Three hinges carry a 165 kg vacuum door. Design the fixed half of one.

Datum: the flange's seal face under the upright pin, at the hinge's mid-height; x points to the door, z outward, in mm.

- Pin: 15.95 across, at z 47. It must be free to move 1.5 further out, so that the door settles flat on its seal.
- Moving leaf: knuckle 43 high, on a 2 mm washer, with 2 free above. From 19 off the pin it widens to 72 high.
- Swing: 100°. The leaf's tail, 43 high, sweeps a 40 radius and then lies flat against a 32 × 16 × 4 rubber pad, whose face is at x -6, z 6 to 22.
- Load: one hinge may carry all 1620 N; sideways 1620 × 532 / 860 = 1000 N.
- Flange: 40 mm stainless plate, may be tapped.
- Room: x -40.5 to 27, 98 high.
- Indoor air; 120 a year.

The base must hold the pin firmly sideways yet let it float outward. Two cheeks therefore carry it in slots 16.15 mm wide and 17.65 mm long, square to the flange: 0.2 mm of play across, 1.5 mm of float along.

The cheeks stand 47 mm apart for knuckle, washer and free gap, and are 24 mm thick. With the whole door on the lower one, its root sees 1620 N × 25 mm / 2880 mm³ = 14 MPa. They are rounded to 15 mm about the pin, so the leaf's wide part, 19 mm out, swings past.

A pocket 46 mm high and 16 mm deep in the 22 mm foot takes the tail, with 1.5 mm free above and below it. The pocket's wall at x -2 backs the rubber pad.

Three counterbored M10 screws hold the foot. One sits between the cheeks, under the leaf's knuckle, and goes in before the door is hung.

It is milled from a C45 block in four set-ups, tumbled and blackened, which is enough indoors.

CAD program (OpenSCAD, mm):

```openscad
// Hinge base. Stands on the seal face under the pin; its own x points at the door.

$fn = 96;
eps = 0.01;

CLEAR = 11;  // M10 clearance hole
COUNTERBORE = 17.5;
HINGE_RISE = 47;
HINGE_BASE = [-39, 21];
HINGE_H = 95;
HINGE_FOOT = 22;
HINGE_PIN = 16;
KNUCKLE_H = 43;
KNUCKLE_R = 15;
WASHER_T = 2;
HINGE_SLOT = HINGE_PIN + 0.15;
HINGE_FLOAT = 1.5;
HINGE_BOLTS = [[-27, -35], [-27, 35], [10, 0]];
FOOT_R = 4;
COUNTERBORE_DEPTH = 11;
STOP_X = -6;
STOP_PAD = [32, 16, 4];
STOP_POCKET = [32, 46, 6.5];  // length, width and corner of the well that the tail swings into


module rounded_rectangle(size, r) {
    offset(r = r) offset(delta = -r) square(size, center = true);
}

module foot() {
    translate([(HINGE_BASE[0] + HINGE_BASE[1]) / 2, 0, 0])
        linear_extrude(HINGE_FOOT)
            rounded_rectangle([HINGE_BASE[1] - HINGE_BASE[0], HINGE_H], FOOT_R);
}

module knuckles() {
    gap = KNUCKLE_H + 2 * WASHER_T;
    difference() {
        rotate([90, 0, 0])
            linear_extrude(HINGE_H, center = true)
                difference() {
                    union() {
                        translate([0, HINGE_RISE]) circle(KNUCKLE_R);
                        // runs 1 mm into the foot
                        translate([-KNUCKLE_R, HINGE_FOOT - 1])
                            square([2 * KNUCKLE_R, HINGE_RISE - HINGE_FOOT + 1]);
                    }
                    pin_slot();
                }
        translate([-KNUCKLE_R - 1, -gap / 2, HINGE_FOOT - 2])
            cube([2 * KNUCKLE_R + 2, gap, HINGE_RISE + KNUCKLE_R + 1 - HINGE_FOOT + 2]);
    }
}

module pin_slot() {
    hull()
        for (rise = [0, HINGE_FLOAT])
            translate([0, HINGE_RISE + rise]) circle(d = HINGE_SLOT);
}

module stop_pocket() {
    translate([STOP_X + STOP_PAD[2] - STOP_POCKET[0] / 2, 0, HINGE_FOOT - STOP_PAD[1]])
        linear_extrude(STOP_PAD[1] + eps)
            rounded_rectangle([STOP_POCKET[0], STOP_POCKET[1]], STOP_POCKET[2]);
}

module counterbore_hole() {
    translate([0, 0, -eps])
        cylinder(d = CLEAR, h = HINGE_FOOT + 2 * eps);
    translate([0, 0, HINGE_FOOT - COUNTERBORE_DEPTH])
        cylinder(d = COUNTERBORE, h = COUNTERBORE_DEPTH + eps);
}

difference() {
    union() {
        foot();
        knuckles();
    }
    stop_pocket();
    for (p = HINGE_BOLTS)
        translate(p) counterbore_hole();
}
```
